Two doors close a cabinet under a machine table. Design one door that serves on either side when turned upside down.

- The opening is 555 wide and 520 high, between square tubes.
- Each door turns on a vertical line 13.5 mm from the side tube and 10 mm behind the frame's front face.
- Pivots: shoulder screws in the rails above and below, shoulder 8 mm thick and 4 long. A 2 mm washer lies under the door.
- A magnetic catch at the top middle of the opening has its face 20 mm behind the frame's front.
- A bought pull snaps into a hole 30 wide and 86 high in 1.5 mm sheet, at mid-height and 209 mm from the pivot line. It reaches 14 mm behind the sheet's front.
- Closed doors lie flush with the frame. Opened by hand, in a workshop.
- 80 a year.

A magnet has to hold the door, so it is steel: 1.5 mm DC01, laser-cut, folded to a pan and powder-coated. The rim is 20 mm deep. It meets the catch, stiffens the sheet and hides the pull's body.

The pan is 272.5 x 516 mm. That leaves 3.5 mm at the side tube, 3 mm between the doors and 2 mm above and below; the washer fills the lower gap. The 4 mm shoulder passes washer and sheet with 0.5 mm of play.

The hinge-side bend needs its round. A sharp front corner would sweep 14.1 mm from the pivot and hit the tube at 13.5. With a 3 mm outside radius it sweeps 12.9.

The 8.2 mm pivot holes are drilled after folding, so both lie on one line. With the pull at mid-height, the door works either way up.

CAD program (OpenSCAD, mm):

```openscad
// Feed door, drawn as the left one. The origin is on the pivot line at mid-height,
// 10 mm behind the frame's front face; -y points out of the cabinet.

$fn = 96;

TABLE_Z = 740;
TABLE_T = 25;
WINDER_X = 355;
FEED_END = 955;
TUBE = 45;
SHEET = 1.5;
BASE_Z = 97;
PAD_T = 8;
BASE_TOP = TABLE_Z - TABLE_T - PAD_T;
OPENING_H = BASE_TOP - BASE_Z - 2 * TUBE;

FEED_FRONT = FEED_END - TUBE - WINDER_X;  // width of the opening
DOOR_T = 20;
DOOR_H = OPENING_H - 4;
PIVOT_HOLE = 8.2;
FEED_DOOR_W = FEED_FRONT / 2 - 5;
PULL_X = [251, 217, 209, 209, 283];
PULL_HOLE = [30, 86];
THROUGH = 4000;
eps = 0.01;

// Area between two upright sides, with its two lower corners rounded.
module trough(u0, u1, face, rim, radius) {
    hull() {
        for (u = [u0 + radius, u1 - radius])
            translate([u, face + radius]) circle(radius);
        translate([u0, face + radius]) square([u1 - u0, rim - face - radius]);
    }
}

// Sheet bent at right angles, inside radius t; u0, u1 and face are its outside.
module folded(u0, u1, face, rim, length, t = SHEET) {
    linear_extrude(length)
        difference() {
            trough(u0, u1, face, rim, 2 * t);
            trough(u0 + t, u1 - t, face + t, rim + eps, t);
        }
}

// A sheet at y = face whose four edges are folded to y = rim.
module pan(x0, x1, height, face, rim) {
    bend = 2 * SHEET;
    translate([0, 0, -height / 2 + bend])
        folded(x0, x1, face, rim, height - 2 * bend);
    translate([x0 + bend, 0, 0])
        rotate([0, 90, 0])
            folded(-height / 2, height / 2, face, rim, x1 - x0 - 2 * bend);
}

module door_blank(width, pull_x) {
    difference() {
        pan(-DOOR_T / 2, width - DOOR_T / 2, DOOR_H, -DOOR_T / 2, DOOR_T / 2);
        cylinder(d = PIVOT_HOLE, h = THROUGH, center = true);
        translate([pull_x, 0, 0])
            cube([PULL_HOLE[0], THROUGH, PULL_HOLE[1]], center = true);
    }
}

module feed_door() {
    door_blank(FEED_DOOR_W, PULL_X[2]);
}

feed_door();
```
